Flat belts wind up side by side on a lifting shaft, and rings between and beside them must keep each belt in its lane.

- Shaft barrel: 70 mm in diameter. Rings go on from the end.
- Belts: 50 mm wide at a pitch of 64 mm, in up to three layers, 7.7 mm high in all.
- Each belt wants 1 mm of room at both edges and must be led back if it wanders.
- Part of the barrel is a loose clamping segment over the belts' tails. It has to lift a little when slackened.
- The segment's M8 cap screws sit exactly under the rings, a quarter turn from where a ring is fixed. They must be reachable with the rings in place.
- Only light side thrust from the belts.
- 200 a year.

The lane sets the width: 64 − 50 − 2 = 12 mm. The thrust is light, so I turn the rings from 6061 tube.

The bore is 72 mm, 2 mm over the barrel. One M6 set screw pushes the ring over until its bore lies on the opposite side. That leaves a gap over the clamping segment, so it can lift without the ring coming off.

The ring then sits 1 mm off centre. With 96 mm outside it still stands 12 mm above the barrel at its lowest point, over 7.7 mm of belt. The outer 4 mm of each flank are bevelled by 1 mm, to lead a wandering belt inward.

A 7.5 mm hole, a quarter turn from the set screw, lets the hexagon key through to the segment's screw. The ring sits 1 mm toward the set screw and takes the hole with it. With the hole on the ring's centre, one edge would be 3.75 − 1 = 2.75 mm from the screw's axis, and the 6 mm key needs up to 3.5 mm. So the hole stands 1 mm off centre, away from the set screw, at X = −1 and parallel to Y. With the ring fixed it lies on the screw's axis, and the key's corners have 3.75 − 3.5 = 0.25 mm of room.

The part in build123d (millimetres):

```python
"""Winding flange. It stands 12 over the barrel, and the three layers 7.7; the plain hole along +Y is for the key to the clamp's screw,
and stands off centre by as much as the set screw shifts the ring."""

from build123d import *

CUT = Mode.SUBTRACT
BELT_W = 50
BELT_PITCH = 64
DRUM_D = 70
WINDING_FLANGE = (72, 96, 6)
BELT_FLANGE_W = BELT_PITCH - BELT_W - 2
CLAMP_KEY_HOLE = 7.5


def shape(*points, mode=Mode.ADD):
    area = sum(a[0] * b[1] - a[1] * b[0] for a, b in zip(points, points[1:] + points[:1]))
    Polygon(*(points if area > 0 else points[::-1]), align=None, mode=mode)


def rods(d, z0, z1, spots=((0, 0),), plane=Plane.XY, mode=Mode.ADD):
    with BuildSketch(plane.offset(z0)) as plan:
        with Locations(*spots):
            Circle(d / 2)
    extrude(plan.sketch, amount=z1 - z0, mode=mode)


def spin(*points, mode=Mode.ADD):
    """A body of revolution about Z from (diameter, z) corners."""
    with BuildSketch(Plane.XZ) as half:
        shape(*[(d / 2, z) for d, z in points])
    revolve(half.sketch, Axis.Z, mode=mode)


def belt_flange(bore, outside, screw):
    """A ring with bevelled flanks that lead the belts in; its set screw stands along +X."""
    half, bevel = BELT_FLANGE_W / 2, (outside - bore) / 6
    with BuildPart() as ring:
        spin((bore, -half), (outside - 2 * bevel, -half), (outside, 1 - half), (outside, half - 1), (outside - 2 * bevel, half), (bore, half))
        rods(screw, 0, outside, plane=Plane.YZ, mode=CUT)
    return ring.part


with BuildPart() as ring:
    add(belt_flange(*WINDING_FLANGE))
    rods(CLAMP_KEY_HOLE, 0, -WINDING_FLANGE[1], [((DRUM_D - WINDING_FLANGE[0]) / 2, 0)], Plane.XZ, CUT)

result = ring.part
```
